Behind the rear flange of a server rail, two spring-loaded pegs need a housing that guides them and backs up their springs. Measured from the flange's back face and centre, the pegs sit at ±15.875 mm; each has a collar 10.6 mm across the peg line, 8.9 mm along it and 6.5 mm long, tapering by 1.2° a side toward the back, which must be able to move back 5.5 mm, with a 4.2 mm coil spring behind it. The flange is 1.2 mm thick and offers two 3.2 mm fixing holes at ±7 mm, countersunk to 4.7 mm on the post side, where nothing may stand proud; an M5 screw passes through a 5.5 mm hole at the centre. Each peg, 8.9 mm square ahead of its collar, runs in a 9.1 mm square hole in the flange. A rib lies 6.95 mm to one side of the peg line and turns up into the flange with an inside radius of 1.2 mm, a swinging latch leaves 14 mm of depth, and the rack unit is 44.45 mm high. Each peg brings up to 45 N across its axis, indoors, and 200,000 housings are needed a year.

Two deep pockets, a link between them and a means of fixing suit one zinc die casting, drawn in one direction. Each pocket is 12 mm deep: 6.5 mm of collar plus 5.5 mm of travel, so its floor is also the peg's stop. The mouth is 11.5 × 9.8 mm. With 1.8° of draft it still leaves 0.2 mm a side round the collar at the floor. Walls are about 1 mm, and the block is 13 mm deep, inside the 14 mm allowed.

A 2 mm bar joins the pockets, with a 5.5 mm hole for the screw and two ribs 11 mm deep along one edge, the one next to the rail's rib. These two are flush with the bar's edge, 5.7 mm from the peg line, because the flange's bend starts at 6.95 − 1.2 = 5.75 mm; 0.3 mm further out, their edges would catch it by 0.03 mm. If the block shifts 0.1 mm in its fixing holes, they come 0.05 mm onto the bend, where it has risen by only 0.001 mm. Two cast studs, 3.0 mm in diameter, enter the 3.2 mm holes and are staked flush into the countersinks, so no separate rivets are needed. Their 0.2 mm of play absorbs pitch scatter between casting and punching. It lets the block shift 0.1 mm, or turn until a pocket's wall has moved 0.1 × 20.2 / 7 = 0.29 mm at the collar's outer corner. That is more than the 0.2 mm at the pocket's floor, but the peg has at least another 0.1 mm a side in the flange's hole, 0.3 mm in all, so the pegs stay free.

CAD program (CadQuery, mm):

```python
"""Rear peg block. Stands on the back of a flange, z = 0. The front one has an M5 boss for the server's retaining screw, the rear one two feet."""

import cadquery as cq

T = 1.2
SIDES = (1, -1)
PEG_Y = 31.75 / 2
SCREW_HOLE = 5.5
PEG_STROKE = 5.5
PEG_COLLAR_L = 6.5
BLOCK_W, BLOCK_H, BLOCK_L, BAR_H, BAR_L, BOSS_W = 11.6, 13.4, 13, 11.4, 2, 10
FOOT_Y, FOOT_L, FOOT_T = 2.5, 11, 2
POCKET_W, POCKET_H, POCKET_L = 9.8, 11.5, PEG_COLLAR_L + PEG_STROKE
STAKE_Y, STAKE_D, BOSS_THREAD = 7, 3, 5
DRAFT, CORE_DRAFT, CAST_R = 1.2, 1.8, 0.3
HOLE_PLAY, SINK = 0.1, 0.8  # together they set the countersink's mouth, 4.7 across for a 3 mm stud


def drafted(points, width, height, r, length, draft):
    """Drafted blocks with rounded corners, standing on z = 0, centred on the points."""
    profile = cq.Sketch().push(points).rect(width, height).reset().vertices().fillet(r)
    return cq.Workplane("XY").placeSketch(profile).extrude(length, taper=draft)


front = False

pegs = [(0, s * PEG_Y) for s in SIDES]

block = (
    cq.Workplane("XY")
    .rect(BAR_H, 2 * PEG_Y)
    .extrude(BAR_L, taper=2 * DRAFT)
    .union(drafted(pegs, BLOCK_H, BLOCK_W, 1.2, BLOCK_L, DRAFT))
)
if front:
    block = block.union(drafted([(0, 0)], BOSS_W, BOSS_W, 1.2, BLOCK_L, DRAFT))
else:
    # Flush with the bar's edge, to clear the bend at the flange's root
    feet = [((BAR_H - FOOT_T) / 2, s * (FOOT_Y + PEG_Y) / 2) for s in SIDES]
    block = block.union(drafted(feet, FOOT_T, PEG_Y - FOOT_Y, CAST_R, FOOT_L, DRAFT))

block = (
    block.cut(drafted(pegs, POCKET_H, POCKET_W, 0.8, POCKET_L, CORE_DRAFT))
    .edges(cq.selectors.BoxSelector((-BLOCK_H, -2 * PEG_Y, POCKET_L - 0.1), (BLOCK_H, 2 * PEG_Y, POCKET_L + 0.1)))
    .fillet(CAST_R)
)

screw_hole = cq.Workplane("XY").circle((BOSS_THREAD if front else SCREW_HOLE) / 2).extrude(BLOCK_L, both=True)
block = block.cut(screw_hole)

# Studs, their ends staked flush in the flange's countersinks
r, mouth = STAKE_D / 2, (STAKE_D + HOLE_PLAY) / 2 + SINK
stud = (
    cq.Workplane("XZ")
    .polyline([(0, 0), (r, 0), (r, mouth - r - T), (mouth, -T), (0, -T)])
    .close()
    .revolve(360, (0, 0, 0), (0, 1, 0))
)
for s in SIDES:
    block = block.union(stud.translate((0, s * STAKE_Y, 0)))

result = block
```
